Eight bare wires pass through a steel hub inside a vacuum chamber. Each needs an insulator that stays put in its hole.

- Datum: the hub's front face. The hole is 2.6 mm. From 9.3 mm behind the face it widens to 4.5 mm, and it opens into a slot in the hub's back at 11.8 mm.
- Wire: 1.5 mm, straight until it starts to bend 11.2 mm behind the datum.
- In front, a metal connector or a further bead on the same wire rests on this part, 4.2 mm ahead of the datum.
- Neighbouring wires are 7.9 mm apart at the closest.
- Up to 40 V to the hub.
- Ultra-high vacuum, 250 °C bake, and heat from a furnace nearby.
- The part must not slip through to the back when the wire is pulled or the hub stands upright.
- Eight per product, 320 a year.

The brief wants a sleeve that can't fall through. I make it of alumina, machined before firing while it is still soft, because a plain extruded tube would have no collar.

The sleeve is 2.5 mm outside and 1.6 mm inside, so it slips into the hole and over the wire with 0.05 mm a side at each. A collar 4 mm across and 1 mm thick rests on the hub's front face, overlapping it by 0.7 mm all round.

Behind the face it reaches 10.8 mm. That is 1.5 mm past the narrow part of the hole, so the bare wire first appears where the hole is already 4.5 mm wide and the steel 1.5 mm away. It also ends 0.4 mm before the wire's bend, which would otherwise jam in the straight bore.

In front it stands 4.2 mm out of the hub and so holds a live connector that far from the steel. The total length is 15 mm.

The model, in build123d:

```python
"""Lead bush. Its rear end is z = 0; the hub's front face, where the collar rests, is z = 10.8, and +z points forward."""

from build123d import *

FLOOR = 1.2
HUB_H = 13
BEAD_D, BEAD_BORE, SHORT_BEAD, BEAD_Z, BEAD_COLLAR_D, BEAD_COLLAR_T = 2.5, 1.6, 15, 1, 4, 1
CUT = Mode.SUBTRACT


def make_tube(d, bore, length):
    with BuildPart() as tube:
        with BuildSketch():
            Circle(d / 2)
            if bore:
                Circle(bore / 2, mode=CUT)
        extrude(amount=length)
    return tube.part


seat = HUB_H - FLOOR - BEAD_Z
with BuildPart() as bush:
    add(make_tube(BEAD_D, BEAD_BORE, SHORT_BEAD))
    with Locations((0, 0, seat)):
        add(make_tube(BEAD_COLLAR_D, BEAD_BORE, BEAD_COLLAR_T))

result = bush.part
```
